This gear steers a driven wheel by walking round a fixed ring.

- Ring: 96 outer teeth, module 3, 20° pressure angle, teeth 27 mm wide. Centre distance 174 mm.
- Shaft: 20 mm, with a 6 mm key whose top is 12.5 mm from the axis. A shoulder sits 2 mm below the ring's teeth; an end screw and washer close the other side.
- Torque about the ring's centre: 200 Nm steady, 400 Nm peak, both ways.
- Motion: 120° of steering each way at 45°/s, many times an hour, mostly over the same few teeth of the ring.
- Some backlash is needed, since the ring's teeth are not ground.
- 50 a year.

The centre distance leaves 2 x 174/3 - 96 = 20 teeth, enough to avoid undercut at 20°. At the peak the tooth force is 400 Nm / 0.144 m = 2.8 kN, so the gear turns with 83 Nm. Bending at the tooth's root is about 2,780 / (27 x 3 x 0.32) = 107 MPa.

Wear matters more than bending: in a full sweep of 240° each of these teeth meets the ring about three times, a ring tooth only once. Hence 16MnCr5, hobbed and case hardened.

The face is 30 mm wide and covers the ring's 27 mm with 2 mm over on one side and 1 mm on the other. The teeth are thinned by 0.2 mm for backlash.

The blank is turned and the keyway broached before hardening. The 20 mm bore is ground last, which removes the distortion from hardening. Between the keyway and the tooth roots 13 mm of steel remains. A 0.5 mm lead-in helps it onto the shaft.

The model, in CadQuery:

```python
"""Pinion."""

import math
import cadquery as cq

MODULE = 3
PINION_TEETH = 20
BACKLASH = 0.2
PINION_W = 30
PINION_BORE = 20
PINION_KEY = 6
PINION_KEY_TOP = 12.8


def gear_outline(teeth):
    """Involute teeth of 20 degrees, one of them on +x, with rounded roots."""
    pitch = MODULE * teeth / 2
    base, tip, root = pitch * math.cos(math.radians(20)), pitch + MODULE, pitch - 1.25 * MODULE

    def involute(r):
        a = math.acos(min(base / r, 1))
        return math.tan(a) - a

    def half(r):
        return (math.pi * MODULE / 2 - BACKLASH) / (2 * pitch) + involute(pitch) - involute(r)

    def spot(r, a):
        return (r * math.cos(a), r * math.sin(a))

    foot = root + 0.35 * MODULE
    flank = [(root, half(foot) + 0.25 * MODULE / root), (foot, half(foot))]
    flank += [(r, half(r)) for r in (pitch - MODULE / 2, pitch, pitch + MODULE / 2, tip)]

    outline = cq.Workplane("XY")
    for k in range(teeth):
        mid = 2 * math.pi * k / teeth
        rise = [spot(r, mid - a) for r, a in flank]
        fall = [spot(r, mid + a) for r, a in flank[::-1]]
        outline = outline.moveTo(*rise[0]) if k == 0 else outline.lineTo(*rise[0])
        outline = (
            outline.spline(rise[1:], includeCurrent=True)
            .lineTo(*fall[0])
            .spline(fall[1:], includeCurrent=True)
        )
    return outline.close()


LEAD_IN = 0.5

keyway = cq.Workplane("XY").box(PINION_KEY_TOP, PINION_KEY, PINION_W, centered=(False, True, False))

pinion = (
    gear_outline(PINION_TEETH)
    .extrude(PINION_W)
    .faces(">Z")
    .workplane(origin=(0, 0, 0))
    .hole(PINION_BORE)
    .edges("%CIRCLE and <Z")
    .chamfer(LEAD_IN)
    .cut(keyway)
)

result = pinion
```
